- Long side member of a robot's panel gripper; one on each side, interchangeable.
- Datum: the rail's middle; x along it, +y towards the gripper's centre, z up.
- Four cross bars butt against the +y face at x ±90 and ±430. Each has two M6 threads, 15 mm apart along x.
- Camera post on the −y face at x −143: two M6 threads, 28 mm apart along x.
- Sensors under the rail at x −195 and 165: two M5 threads each, 12 mm apart along y.
- The jaws pass below: nothing may hang lower than z −18 near the ends.
- The bars at x ±90 hold the rail. Each end carries 65 N, acting as far out as x 550.
- Every kilogram comes off the robot's payload.
- 600 a year.

A straight member with low load and a strict weight limit points to standard tube: 30 × 30 × 3 mm in 6061, sawn to 1,086 mm. It weighs 0.95 kg, against 2.6 kg for solid bar.

At x 90 the bending moment is 65 N × 0.46 m = 30 N m. The tube's section modulus is 2,660 mm³, so the stress is about 11 MPa. The sensor holes at x 165 leave about 1,400 mm³ for 25 N m, or 18 MPa. The load point sinks by about 1.2 mm.

Screws through a tube would crush it if they clamped both walls. Each head therefore passes through a larger hole in the first wall and clamps only the second: 11 mm for M6 heads, 9.5 mm for M5. Cross-bar screws enter from outside, the post's from inside and the sensors' from above.

Both rails get all the holes, so one drilling jig and one part serve both sides. With its 15 mm half height, the rail clears the jaws by 3 mm. It is powder-coated.

The model, in OpenSCAD:

```openscad
// Rail.

$fn = 96;
eps = 0.01;

CLEAR = [[5, 5.5], [6, 6.6]];
HEAD = [[5, 8.5], [6, 10]];  // across

BAR = 30;
BAR_WALL = 3;
RAIL_L = 1086;
CROSS_X = [-430, -90, 90, 430];
END_SCREWS = [-7.5, 7.5];  // two in each end of a solid bar
CAMERA_X = -143;
POST_SCREWS = [-14, 14];
SENSOR_X = [-195, 165];
SENSOR_SCREWS = [-6, 6];


module drill(d, depth) {
    translate([0, 0, -depth])
        cylinder(d = d, h = depth + eps);
}

// The heads pass the first wall and clamp only the second, so that the tube isn't crushed.
module in_tube(m) {
    drill(lookup(m, CLEAR), BAR + 1);
    drill(lookup(m, HEAD) + 1, BAR_WALL + 1);
}

module tube(length, width, height, wall) {
    rotate([90, 0, 90])
        linear_extrude(length, center = true)
            difference() {
                square([width, height], center = true);
                square([width - 2 * wall, height - 2 * wall], center = true);
            }
}


difference() {
    tube(RAIL_L, BAR, BAR, BAR_WALL);

    // cross bar screws
    for (x = CROSS_X, aside = END_SCREWS)
        translate([x + aside, -BAR / 2, 0])
            rotate([90, 0, 0])
                in_tube(6);

    // post screws
    for (x = POST_SCREWS)
        translate([CAMERA_X + x, BAR / 2, 0])
            rotate([-90, 0, 0])
                in_tube(6);

    // sensor screws
    for (x = SENSOR_X, y = SENSOR_SCREWS)
        translate([x, y, BAR / 2])
            in_tube(5);
}
```
